- Picks up an M3 pan-head screw (ISO 7045, head up to 5.6 mm wide and 2.4 mm high) by vacuum, and centres it under a turning bit.
- It closes the lower end of a thin stainless tube, 5.96 mm outside and 4.5 mm inside. That end is the datum.
- The bit is 3 mm thick and, at rest, ends 3 mm below the datum. It must not touch the head of a held screw.
- A waiting screw may stand up to 0.5 mm off the line.
- The tip is pressed on the work with up to 7 N. Screws often sit close to a housing's wall, so little room is free round the head.
- The bit rubs in it at 1,000 rpm.
- 200 needed each year.

Small, round and rubbed by a steel bit: this is a turned part in stainless 304, soldered into the tube.

The cup fits the head, 5.7 mm wide for 5.6 mm. It is 2.6 mm deep, so a 2.4 mm head lies inside and the tip's face can rest on the work. The face is 6 mm below the tube, which puts the cup's floor 3.4 mm below it. The bit ends at 3 mm, 0.4 mm above that floor. The head's crown rises about 0.3 mm into the bore, so a small gap is left.

A 30° lead-in widens the mouth by 0.5 mm on each side, to 6.7 mm, and draws in a screw that stands off the line. The outside is 7.5 mm. That leaves a rim of only 0.4 mm at the mouth, the price of reaching close to a wall.

Above the cup, a 3.4 mm bore lets the tip ride on the bit with 0.2 mm all round. The spigot, 4.4 mm by 4 mm, centres the tip in the tube for soldering.

CAD program (OpenSCAD, mm):

```openscad
// Nozzle tip. Rides on the bit and centres the screw's head under it; tube, tip and sleeve are changed as one for another size of screw.
//
// z is counted upward from the face that rests on the work; the tube's lower end, the brief's datum, is at z = 6.

$fn = 96;

tip_d = 7.5;
tip_l = 6;
tip_spigot = [4.4, 4];  // diameter, length
tip_bore = 3.4;
tip_cup = [5.7, 2.6];   // diameter, depth; the cup takes an ISO 7045 M3 head
tip_lead = 0.5;         // draws in a screw that stands aside
tip_lead_angle = 30;

tip_lead_l = tip_lead / tan(tip_lead_angle);

// A body of revolution about z from [diameter, z] points.
module turned(profile) {
    rotate_extrude()
        polygon([for (p = profile) [p[0] / 2, p[1]]]);
}

module tip() {
    spigot = tip_spigot[0];
    long = tip_spigot[1];
    cup = tip_cup[0];
    deep = tip_cup[1];

    turned([
        [cup + 2 * tip_lead, 0],
        [tip_d, 0],
        [tip_d, tip_l],
        [spigot, tip_l],
        [spigot, tip_l + long],
        [tip_bore, tip_l + long],
        [tip_bore, deep],
        [cup, deep],
        [cup, tip_lead_l]
    ]);
}

tip();
```
